Wheel body for a driven, solid-tyred wheel on a tow robot. All positions in mm along the axle from the tyre's middle, outward positive.

- Tyre: rubber on a steel band, bore 279.5, from -97 to 97, pressed on from the inboard side to a positive stop.
- Shaft: 40 diameter, with a 50 shoulder at 7; it ends at 41.
- Torque passes through a keyless taper clamp, 40 × 65 × 20, tightened from outside. It needs a stiff hub round it.
- A fixed bearing housing, 86 diameter, reaches from inboard to -5.
- Nothing may stand beyond 105, because of the aisle width.
- Load 2.0 kN radial; drive torque up to 320 N m.
- Mass is welcome, since it adds grip. Outdoor use.
- Needed: 120 a year.

A deep barrel, a disc and a thick hub in one piece suit a sand casting at this number; ductile iron adds useful weight and tolerates knocks. Only the fits are turned: tyre seat, faces, shaft bore and clamp pocket.

The seat is 280 mm, so the band goes on with 0.5 mm of interference. A lip of 290 mm at the outboard end stops it, and ends at 103.

The disc stands at 19 to 33, 14 mm thick, close to the tyre's middle, so the radial load hardly bends it. Its hub reaches back to 7, where it meets the shaft's shoulder. The clamp sits in a 65 mm pocket, 20 mm deep, inside a boss that widens from 100 mm at its end to 124 mm at the disc. At the pocket's floor the boss measures 112 mm, which leaves a wall of at least 23.5 mm against the clamp's spreading force.

The inboard hollow takes the bearing housing. Both hollows have 2° of draft per side, and radii of 20 and 8 mm join disc and barrel. That junction is a heavy section, so chills are set round it in the mould.

The model, in build123d:

```python
"""Rim. One casting: a deep barrel that blends into a flat disc. The tyre's seat, the faces and the bores for shaft and locking assembly 40 x 65 are turned."""

import math
from build123d import *

RIM_SEAT, RIM_BORE, RIM_LIP, RIM_HALF, LIP_T = 280, 262, 290, 97, 6
RELIEF_D, RELIEF_W = 278, 16  # between seat and lip
DISC_Z, DISC_FACE, DISC_FLAT, DISC_SINK, DISC_BLEND, DISC_STEP = 7, 33, 212, 2, 20, 1  # the flat is turned; blend and barrel stay as cast
WEB_Z, WEB_R, BOSS_D, BACK_BORE, POCKET_DRAFT = 19, 8, 100, 266, 2  # the back of the rim
CLAMP_D = 65
CLAMP_L = 20
SHAFT_D = 40


def half_section(points):
    """The sketch of a round piece from its (diameter, z) corners."""
    with BuildSketch(Plane.XZ) as section:
        Polygon(*[(d / 2, z) for d, z in points], align=None)
    return section.sketch


RIM_FACE, DISH_Z, POCKET_SLOPE = RIM_HALF + LIP_T, DISC_FACE + DISC_SINK, 2 * math.tan(math.radians(POCKET_DRAFT))
RIM_OUTSIDE = [(RIM_SEAT - 4, -RIM_HALF), (RIM_SEAT, 5 - RIM_HALF), (RIM_SEAT, RIM_HALF - RELIEF_W), (RELIEF_D, RIM_HALF - RELIEF_W), (RELIEF_D, RIM_HALF),
               (RIM_LIP, RIM_HALF), (RIM_LIP, RIM_FACE - 1), (RIM_LIP - 2, RIM_FACE)]
RIM_INSIDE = [(DISC_FLAT, DISH_Z), (DISC_FLAT - 2 * DISC_SINK, DISC_FACE), (CLAMP_D + 2, DISC_FACE), (CLAMP_D, DISC_FACE - 1), (CLAMP_D, DISC_FACE - CLAMP_L),
              (SHAFT_D, DISC_FACE - CLAMP_L), (SHAFT_D, DISC_Z + 1), (SHAFT_D + 2, DISC_Z)]


def rim_pockets(stock=0):
    """The half sections of the two hollows that the sand leaves in the rim, with that much stock on its ends and its boss."""
    step_z = DISH_Z + DISC_BLEND
    step_d, boss_foot = RIM_BORE - (RIM_FACE - step_z) * POCKET_SLOPE, BOSS_D + 2 * (WEB_Z - DISC_Z)
    front = [(0, RIM_FACE + stock), (0, DISH_Z), (step_d - 2 * DISC_STEP - DISC_BLEND * POCKET_SLOPE, DISH_Z), (step_d - 2 * DISC_STEP, step_z),
             (step_d, step_z + DISC_STEP), (RIM_BORE + stock * POCKET_SLOPE, RIM_FACE + stock)]
    back = [(0, -RIM_HALF - stock), (BACK_BORE + stock * POCKET_SLOPE, -RIM_HALF - stock), (BACK_BORE - (RIM_HALF + WEB_Z) * POCKET_SLOPE, WEB_Z),
            (boss_foot, WEB_Z), (BOSS_D - 2 * stock, DISC_Z - stock), (0, DISC_Z - stock)]
    with BuildSketch(Plane.XZ) as pockets:
        for corners in (front, back):
            Polygon(*[(d / 2, z) for d, z in corners], align=None)
        fillet(pockets.vertices().filter_by(lambda v: v.X > 0 and abs(v.Y - DISH_Z) < 0.01), DISC_BLEND)
        fillet(pockets.vertices().filter_by(lambda v: abs(v.Y - WEB_Z) < 0.01), WEB_R)
    return pockets.sketch


with BuildPart() as rim:
    revolve(half_section([*RIM_OUTSIDE, (DISC_FLAT, RIM_FACE), *RIM_INSIDE, (BOSS_D, DISC_Z), (BOSS_D, -RIM_HALF)]), Axis.Z)
    revolve(rim_pockets(), Axis.Z, mode=Mode.SUBTRACT)

result = rim.part
```
